Body of a servo motor, 3,000 a year. It grips the stator, joins both end housings and, with the front flange, sheds about 370 W, running at 120 °C in coolant spray.

Stations run back from the front joint face; x and y from the axis. The steel stator is 126.2 mm across (-0.035/+0.075) and 200 long, with its front end at 27. It enters from the rear, led by a 123.4 mm insulator, and reacts 87 N m. A 5 mm square key lies between radius 60 and 65, behind a stator tooth you choose; the teeth stand every 30° from the horizontal. Housings join at 0 and 274 with 131.95 mm spigots, 7 long, with O-rings. Each has eight screws at (±65.5, ±42.5) and (±42.5, ±65.5): M6 reaching 14.5 in at the front, M4 reaching 11.5 at the rear.

Four M10 mounting screws with 16 mm heads, on a 165 circle at 45°, are reached from behind, past the body. Two M6 eyes with 10 mm shanks lift 27 kg. Width limit: 165.

Everything outside the bore can be one constant section, so I extrude it in 6063-T6, saw it to 274 mm, then bore and tap it. A 143.5 mm square holds the screw circle. Corners notched to 48.5 mm clear the M10 heads by 1.8 mm, and the ledges this leaves carry the eyes. The front eye stands in the way of the M10 screw in its corner, so it is unscrewed once the other three hold the motor.

The stator is shrunk into a 126 mm JS7 bore against a 124.5 mm shoulder, which the insulator passes. The tightest fit, about 0.295 mm, strains the wall to 0.295 / 126 x 70,000 = 164 MPa. A key groove in the middle of a side would cut the 8.75 mm wall to 6.45 and raise that to about 220 MPa, past yield. So the groove lies 30° from the bottom, with about 14 mm behind it. Its floor, at radius 65.3, stays inside the 132 mm spigot bores, so the O-rings run on unbroken faces. A 127 mm relief at the rear shortens the tight bore.

CAD program (FreeCAD, mm):

```python
"""Frame, built about Z from its rear joint face (z = 0) to the front one (z = 274); Y is up.

Sizes named *_at are stations from the motor's mounting face, 14 mm ahead of the front joint face, negative toward the rear.
"""

import FreeCAD as App
import Part
from FreeCAD import Vector
from math import cos, hypot, radians, sin, tan

tap_drill = {3: 2.5, 4: 3.3, 5: 4.2, 6: 5.0, 12: 10.2}
pitch = {3: 0.5, 4: 0.7, 5: 0.8, 6: 1.0, 12: 1.75}
run_out = 3  # pitches of drilled hole under a blind thread
lead_in = 0.5
frame_size = 143.5
half = frame_size / 2
ledge = 48.5
rib_edge = 35.5
groove_angle = 25
edge_r, notch_r, rib_r, groove_r = 1.5, 7, 4, 2
frame_length = 274
register_d, register_length = 132, 8
shoulder_d, stator_d, relief_d, relief_length = 124.5, 126, 127, 43
tie_screw = (65.5, 42.5)
front_tap, rear_tap, eye_tap = 16, 13, 12
eye_offset = 63.5
front_eye_at, rear_eye_at = -46, -253
flange_thickness = 14
frame_at = -flange_thickness - frame_length
stack_front_at = -41
stator_key, stator_key_seat, stator_key_play = 5, 60, 0.3
stator_key_angle = 300  # behind a tooth, where the frame's wall is thick
slot_corner_r = 0.5

X, Z = Vector(1, 0, 0), Vector(0, 0, 1)


def polar(radius, angle):
    return radius * cos(radians(angle)), radius * sin(radians(angle))


def turned(point, angle):
    v = App.Rotation(Z, angle).multVec(Vector(*point, 0))
    return v.x, v.y


def eightfold(point):
    """A point beside one corner of the square, and its seven mirror images."""
    return [turned(p, angle) for angle in range(0, 360, 90) for p in (point, point[::-1])]


def half_section(points):
    """A face of (radius, z) points, to revolve about Z."""
    corners = [Vector(r, 0, z) for r, z in points]
    return Part.Face(Part.makePolygon(corners + corners[:1]))


def tapped(size, depth):
    """The room of a blind tapped hole, from z = 0 down."""
    core, floor = tap_drill[size] / 2, depth + run_out * pitch[size]
    section = half_section([(0, 0), (size / 2, 0), (size / 2, -depth), (core, -depth), (core, -floor), (0, -floor - core * tan(radians(20)))])
    return section.revolve(Vector(0, 0, 0), Z, 360)


def underside(points, z):
    """Places on a face that looks toward -Z."""
    return [App.Placement(Vector(x, y, z), App.Rotation(X, 180)) for x, y in points]


def upright_edges(solid):
    return [e for e in solid.Edges if e.BoundBox.ZLength > 1]


def corners_at(solid, *points):
    """The solid's upright edges at these points and at their mirror images."""
    return [e for e in upright_edges(solid)
            if any(hypot(abs(e.CenterOfMass.x) - x, abs(e.CenterOfMass.y) - y) < 0.01 for x, y in points)]


eye_places = [(-eye_offset, front_eye_at), (eye_offset, rear_eye_at)]


def frame_outline(length, edge=rib_edge, belly=groove_angle):
    """A square with notched corners; each upright side has a round belly between two ribs, top and bottom are flat."""
    root = polar(half, belly)
    side = [root, (half, edge), (half, ledge), (ledge, ledge), (ledge, half)]
    top = [Vector(x, y, 0) for x, y in side] + [Vector(-x, y, 0) for x, y in reversed(side)]
    bottom = [Vector(-p.x, -p.y, 0) for p in top]
    outline = Part.Wire([
        *Part.makePolygon(top).Edges,
        Part.Arc(top[-1], Vector(-half, 0, 0), bottom[0]).toShape(),
        *Part.makePolygon(bottom).Edges,
        Part.Arc(bottom[-1], Vector(half, 0, 0), top[0]).toShape(),
    ])
    body = Part.Face(outline).extrude(Vector(0, 0, length))
    body = body.makeFillet(edge_r, corners_at(body, (half, ledge), (ledge, half)))
    body = body.makeFillet(notch_r, corners_at(body, (ledge, ledge)))
    body = body.makeFillet(rib_r, corners_at(body, (half, edge)))
    return body.makeFillet(groove_r, corners_at(body, root))


def register_bore(face, way):
    """The seat of a spigot and its O-ring: (radius, z) from the joint face in."""
    return [(register_d / 2 + lead_in, face), (register_d / 2, face + way * 2 * lead_in), (register_d / 2, face + way * register_length)]


def frame_bore():
    """Register, relief, and stator seat with its shoulder: (radius, z) from the rear end."""
    shoulder = stack_front_at - frame_at
    return [*register_bore(0, 1), (relief_d / 2 + lead_in, register_length), (relief_d / 2, register_length + 2 * lead_in), (relief_d / 2, relief_length),
            (stator_d / 2, relief_length + 2 * lead_in), (stator_d / 2, shoulder), (shoulder_d / 2, shoulder)]


def stator_keyway(play=0):
    """The section of the key under the stack; the frame's groove for it is extruded"""
    width = stator_key + play
    inner, outer = stator_key_seat, stator_key_seat + width
    points = [(inner, -width / 2), (outer, -width / 2), (outer, width / 2), (inner, width / 2)]
    corners = [Vector(*turned(p, stator_key_angle), 0) for p in points]
    return Part.Face(Part.makePolygon(corners + corners[:1]))


frame = frame_outline(frame_length)

bore = half_section([(0, 0), *frame_bore(), (shoulder_d / 2, frame_length - register_length), *reversed(register_bore(frame_length, -1)),
                     (0, frame_length)]).revolve(Vector(0, 0, 0), Z, 360)
# the bore's seam lies in the key's groove, so its faces stay whole
frame = frame.cut(bore.rotated(Vector(0, 0, 0), Z, stator_key_angle))

groove = stator_keyway(stator_key_play).extrude(Vector(0, 0, frame_length))
frame = frame.cut(groove.makeFillet(slot_corner_r, upright_edges(groove)))

holes = [tapped(6, front_tap).translated(Vector(x, y, frame_length)) for x, y in eightfold(tie_screw)]
holes += [tapped(4, rear_tap).transformed(place.toMatrix()) for place in underside(eightfold(tie_screw), 0)]
for x, at in eye_places:
    place = App.Placement(Vector(x, ledge, at - frame_at), App.Rotation(X, -90))
    holes.append(tapped(6, eye_tap).transformed(place.toMatrix()))
frame = frame.cut(holes)

result = frame
Part.show(result)
```
